A 5 kg robot is carried and thrown by one grip across its tail. The tail is two pods with an open bay, 78 mm wide, between them.

Datum: the pods' flat rear faces, with y across from the middle and z up from the axles. On each face, at y ±47 and z 6.5, stands a round stud, 8.4 mm across and 2.5 long, with an M4 thread in its middle. The radio's lead, a 4.9 mm cable, crosses the top of the grip's middle, tied to it at y -12 and 4 (left is plus), and drops through the bay beside the left pod.

The throw pulls straight back with 200 N at mid-grip. The wheels reach 29 mm behind the faces, and the grip should stay inside that, so that it does not strike first. Gloved fingers must close round it. It lives outdoors, in mud and rain. We build 120 robots a year, with one grip each.

At 120 a year a curved bar does not earn a mould, so it is sintered in PA12. It lies flat in the machine, which puts the pull along the layers.

The grip bows back between the pods, so gloved fingers reach round it, though 78 mm is narrow for four. They close over the radio's lead too, which makes the grip 24 mm high there, and where the lead drops through the bay it takes some of that width, so three fingers are the most to count on. Its rearmost point is 23 mm behind the faces, 6 mm inside the wheels. The section is 19 mm high and 16 thick with 6 mm corners.

Taken as a beam resting on its screws, 94 mm apart, it bends with 200 x 94 / 4 = 4.7 N m. With the corners taken off, the section modulus is about 640 mm³, so the stress is about 7 MPa, low for sintered nylon.

Each end is cut flat and has a pocket of 8.8 mm over the stud, which takes side loads off the screw. The screw's head sits in an 8 mm well on 4 mm of material, clear of the hand.

CAD program (CadQuery, mm):

```python
"""Handle. Bridges the pods' tails.

X is forward from midway between the axles, so the pods' rear faces lie at x = -146. Y is to the left, and z up from the axles.
"""

import cadquery as cq

SIDES = (1, -1)  # left, right
CLEAR = {2: 2.4, 2.5: 2.9, 3: 3.4, 4: 4.5, 5: 5.5}  # clearance holes, ISO 273
HANDLE_PATH, HANDLE_Z, HANDLE_SECTION = [(-141, 51), (-155, 37), (-161, 0)], 6.5, (19, 16)
HANDLE_SCREW_Y = 47
HANDLE_SPIGOT_D = 8.4
SPIGOT_L = 2.5
SCREW_SEAT = 4
SCREW_WELL_D = 8
TAIL_X = -146

UP = (0, 0, 1)
FAR = 200
FOOT_X = TAIL_X - SPIGOT_L
HANDLE_FEET = [(s * HANDLE_SCREW_Y, HANDLE_Z) for s in SIDES]


def rods(d, x, length):
    """Round bores at both feet, from x forward, or aft if length is negative."""
    return cq.Workplane("YZ", origin=(x, 0, 0)).pushPoints(HANDLE_FEET).circle(d / 2).extrude(length)


bow = cq.Workplane("XY", origin=(0, 0, HANDLE_Z)).spline(HANDLE_PATH + [(x, -y) for x, y in HANDLE_PATH[-2::-1]])
section = cq.Sketch().rect(*HANDLE_SECTION).vertices().fillet(6)
start = cq.Plane(origin=bow.val().startPoint(), xDir=UP, normal=bow.val().tangentAt(0))

handle = (
    cq.Workplane(start)
    .placeSketch(section)
    .sweep(bow)
    .cut(cq.Workplane("YZ", origin=(TAIL_X, 0, 0)).rect(FAR, FAR).extrude(FAR))
    .cut(rods(HANDLE_SPIGOT_D + 0.4, FOOT_X, FAR))
    .cut(rods(CLEAR[4], FOOT_X, -SCREW_SEAT))
    .cut(rods(SCREW_WELL_D, FOOT_X - SCREW_SEAT, -FAR))
)

result = handle
```
